Design the grip of a power handle for sea reels. The angler closes a whole, often wet or gloved, hand round it and winds while it spins on a fixed shaft. Volume is 600 a year.

Take the end face nearest the crank arm as zero; the arm is 11.7 mm below it.

- Bearings: 8 × 12 × 3.5 mm from 0 to 3.5 mm, and 6 × 12 × 4 mm from 22.5 to 26.5 mm. Both are greased slip fits and must come out for service. The grip may touch only their outer rings, outside 11 mm diameter.
- The shaft between them is up to 8 mm thick.
- A retaining screw, head 7.6 mm across, reaches 29.3 mm. It needs hex-key access and must not meet the palm.
- Size across: 40 to 55 mm. Leave 18 mm beside the axis for a finger between arm and grip.
- Mass: 58 g at most, because a balance weight opposes it.
- Load: 100 N sideways at 26 mm; 60 N outward pull.
- Salt spray and rinsing; no trapped water.

A palm-filling metal knob easily gets too heavy. This one is a flattened ball in 6061-T6, 47 mm across and 35 mm long. Solid between bore and rim it would weigh about 73 g. Five 10.5 mm through ports bring it to 50 g and drain it, though face up the dish holds 0.8 mm of water.

The 16 mm neck carries the inner bearing and leaves 20 mm for a finger before its fillet. At the front, an 8.5 mm deep conical dish gives the hex key access and keeps the screw head 5.7 mm below the rim.

An 11 mm land between the seats bears only on the outer rings and passes push and pull to them. The seats are bored to 12.025 mm, and a 15 µm anodic layer closes them to 12.01 mm.

It is turned from both ends, and the ports are milled because they start on a sloping face. Left plain, their mouths would be sharp where palm and fingers press, down to about 52° at the back and 58° at the front. A ball cutter therefore rounds both ends of all five by 0.5 mm before anodising. Ten 90° dimples round the rim add grip.

The part in CadQuery (millimetres):

```python
"""Knob."""

import cadquery as cq
from math import cos, radians, sin, tan

BEARING_D = 12
FRONT_BEARING = dict(bore=6, width=4, ring_d=7.7, race_d=8.6, shield_d=10)  # miniature ball bearing MR126
NECK_BEARING = dict(bore=8, width=3.5, ring_d=9, race_d=9.8, shield_d=11)  # miniature ball bearing MR128
KNOB_D = 47
KNOB_L = 35
FRONT_R, BACK_R = 9, 11
BACK_ANGLE, NECK_D, NECK_R = 30, 16, 4
DISH_DEPTH, DISH_ANGLE, LIP_R = 8.5, 52, 1
ANODISE_UM = 15  # half of the layer grows outward, so a bore closes by as much
SEAT_D = BEARING_D + 0.01 + ANODISE_UM / 1000  # the middle of H7 once it is anodised: the greased bearings slip in, and come out for service
LAND_D = 11
PORTS, PORT_D, PORT_CIRCLE_R = 5, 10.5, 14
PORT_MOUTH_R = 0.5  # at both ends, for palm and fingers
DIMPLES, DIMPLE_D = 10, 6.4  # countersunk at 90 degrees evenly round the rim
CREST_R, EQUATOR, DISH_FLOOR = KNOB_D / 2 - FRONT_R, KNOB_L - FRONT_R, KNOB_L - DISH_DEPTH
EDGE = 0.2


def knob_section():
    """Half section of the turned knob: x is the radius, y the height above the neck's end."""
    rim, neck, seat, land = KNOB_D / 2, NECK_D / 2, SEAT_D / 2, LAND_D / 2
    land_foot, land_top = NECK_BEARING["width"], DISH_FLOOR - FRONT_BEARING["width"]
    back, dish = radians(BACK_ANGLE), radians(DISH_ANGLE)

    # the cone runs from the neck out to the back's arc
    cone_x, cone_y = rim - BACK_R + BACK_R * sin(back), EQUATOR - BACK_R * cos(back)
    corner_y = cone_y - (cone_x - neck) * tan(back)
    trim = NECK_R * tan(radians(90 - BACK_ANGLE) / 2)  # what the neck's fillet takes off each line

    # the dish runs from the lip down to its floor
    lip_x, lip_y = CREST_R - LIP_R * sin(dish), KNOB_L - LIP_R + LIP_R * cos(dish)
    floor_x = lip_x - (lip_y - DISH_FLOOR) / tan(dish)

    return (
        cq.Workplane("XZ")
        .moveTo(neck, EDGE)
        .lineTo(neck, corner_y - trim)
        .tangentArcPoint((neck + trim * cos(back), corner_y + trim * sin(back)), relative=False)
        .lineTo(cone_x, cone_y)
        .tangentArcPoint((rim, EQUATOR), relative=False)
        .tangentArcPoint((CREST_R, KNOB_L), relative=False)
        .tangentArcPoint((lip_x, lip_y), relative=False)
        .lineTo(floor_x, DISH_FLOOR)
        .lineTo(seat + EDGE, DISH_FLOOR)
        .lineTo(seat, DISH_FLOOR - EDGE)
        .lineTo(seat, land_top)
        .lineTo(land, land_top)
        .lineTo(land, land_foot)
        .lineTo(seat, land_foot)
        .lineTo(seat, EDGE)
        .lineTo(seat + EDGE, 0)
        .lineTo(neck - EDGE, 0)
        .close()
    )


# turned so that the seam lies between two ports, clear of their rounded mouths
knob = knob_section().revolve(360, (0, 0, 0), (0, 1, 0)).rotate((0, 0, 0), (0, 0, 1), 180 / PORTS)

ports = (
    cq.Workplane("XY")
    .polarArray(PORT_CIRCLE_R, 0, 360, PORTS)
    .circle(PORT_D / 2)
    .extrude(KNOB_L + 1)  # past the crest, for clean mouths
)

dimple = cq.Solid.makeCone(0, DIMPLE_D / 2, DIMPLE_D / 2, dir=cq.Vector(1, 0, 0))
dimples = (
    cq.Workplane("XY", origin=(0, 0, EQUATOR))
    .polarArray(KNOB_D / 2 - DIMPLE_D / 2, 0, 360, DIMPLES)
    .eachpoint(lambda loc: dimple.moved(loc), True)
)

# until the dimples are cut, the ports' mouths are the only edges that aren't lines or circles
rounded = knob.cut(ports).edges("%BSPLINE").fillet(PORT_MOUTH_R)

result = rounded.cut(dimples)
```
